- The part joins two wheel drives and two forward arms into one pivoted frame under a sorting robot.
- Datum: the robot's middle at axle height; y across, z up.
- Drives bolt to its rear face, 27 mm ahead of the axle. Per side: M4 threads at y = 119 and 146, z = ±10; 4 mm dowels at y = 111 and 153, z = 0. The foot is 35 mm high, and its outer end is at y = 159.
- Arms, 8 mm thick, butt against the front face at y = ±94. Each has M4 threads at z = 1.5 and -11.5 and a 4 mm dowel at z = -5.
- Each wheel stands at y = 176 and carries 40 N, or 120 N over bumps; its thrust reaches 29 N.
- A chassis plate lies 21.5 mm below the axle, and the frame swings up to 3.4° about a pivot 50 mm ahead of the axle.
- 2,000 a year.

Everything bolts to one of two parallel faces, so a flat bar is enough: 6061, 316 x 35 x 6 mm, sawn to length and drilled. It needs no bends, and the bar's own faces keep the two axles in line.

The height of 35 mm matches the drives' feet and leaves 4 mm to the chassis plate at rest. The ends stop 1 mm inside the feet.

Thrust bends the bar the thin way. At the arms it gives 29 N x 82 mm = 2.4 N·m. The three holes there leave 22 of the 35 mm, so the stress is about 18 MPa, far below the yield of 6061-T6. A 120 N bump bends it the stiff way, at about 10 MPa, and twists it about as much.

Twelve 4.5 mm holes take the M4 screws. Six 4.1 mm holes sit over the dowels, which set the places of drives and arms, so the screws only clamp. An arm has just one dowel and can turn about 2° on it, so it must be held square to the bar while its screws are tightened.

CAD program (OpenSCAD, mm):

```openscad
// Axle beam. A flat bar across the robot, centred on the axle's height. Here x runs across the robot, y up, and z forward from the bar's rear face; the drives bear on z = 0, and the arms on its other face.

$fn = 96;

WHEEL_D = 75;
TYRE_W = 22;
TRACK = 352;
AXLE_Z = WHEEL_D / 2;
WHEEL_Y = (TRACK - TYRE_W) / 2;  // inner face
CLEAR_4 = 4.5;
DOWEL_HOLE = 4.1;
MOUNT_W = 35;
MOUNT_SCREWS = [for (z = [-19, -46], side = [1, -1]) [side * 10, z]];
MOUNT_DOWELS = [[0, -12], [0, -54]];
PIVOT_Z = 32.5;
BEAM_T = 6;
BEAM_HALF = 158;
RAIL_Y = 94;
RAIL_SCREW_PITCH = 13;
SIDES = [1, -1];  // left, right
DRIVE_BOLTS = [for (side = SIDES, p = MOUNT_SCREWS) [side * (WHEEL_Y + p[1]), AXLE_Z + p[0]]];
DRIVE_DOWELS = [for (side = SIDES, p = MOUNT_DOWELS) [side * (WHEEL_Y + p[1]), AXLE_Z + p[0]]];
RAIL_BOLTS = [for (side = SIDES, up = SIDES) [side * RAIL_Y, PIVOT_Z + up * RAIL_SCREW_PITCH / 2]];
RAIL_DOWELS = [for (side = SIDES) [side * RAIL_Y, PIVOT_Z]];

module holes(places, d) {
    for (p = places)
        translate([p[0], p[1] - AXLE_Z])
            circle(d = d);
}

module beam() {
    linear_extrude(BEAM_T)
        difference() {
            square([2 * BEAM_HALF, MOUNT_W], center = true);
            holes(concat(DRIVE_BOLTS, RAIL_BOLTS), CLEAR_4);
            holes(concat(DRIVE_DOWELS, RAIL_DOWELS), DOWEL_HOLE);
        }
}

beam();
```
